Four uprights inside a robot's body hold up the roof under a 40 kg instrument tower. Each stands on a steel foot plate and is 426 mm high from there to the top of the cross beams; a lengthwise rail is welded to its side 115 mm above the foot, and a beam at its top. On rough ground an upright may see 400 N downward and 100 N sideways at its top, and it stands in a dry, closed space.

Sideways load decides the section, not weight. Taken as a cantilever from its foot, ignoring the help of the rail, the post bends with 100 N x 426 mm = 43 N m. Square tube of 25 x 25 x 2 mm, its corners rounded to 3 mm, has a section modulus of about 1,230 mm³, so it sees 35 MPa. The 400 N downward adds only 2 MPa. S235 bears that many times over.

Square tube also gives flat sides, so rail and beam can be sawn square and welded on without notching. The wall of 2 mm is thick enough to weld without burning through.

The post is simply sawn to 426 mm, and one wall has a 4 mm hole at mid-length. It needs no end machining.

CAD program (CadQuery, mm):

```python
"""Rack post, upright along z; z = 0 is its mid-length, 213 mm above the foot plate."""

import cadquery as cq

SHEET = 3
PLATE = 5
DECK_Z = 380
TUBE, TUBE_WALL = 25, 2
ROOF_Z = 822
RACK_PAD = 8
RACK_TOP = ROOF_Z - SHEET - RACK_PAD
POST_Z = DECK_Z + PLATE
length = RACK_TOP - POST_Z

bore = (
    cq.Workplane("XY")
    .box(TUBE - 2 * TUBE_WALL, TUBE - 2 * TUBE_WALL, length)
    .edges("|Z")
    .fillet(3 - TUBE_WALL)
)
tube = cq.Workplane("XY").box(TUBE, TUBE, length).edges("|Z").fillet(3).cut(bore)

# vents the tube while it is welded
vent = cq.Workplane("XZ", origin=(0, -TUBE / 2, 0)).circle(2).extrude(-2 * TUBE_WALL)

result = tube.cut(vent)
```
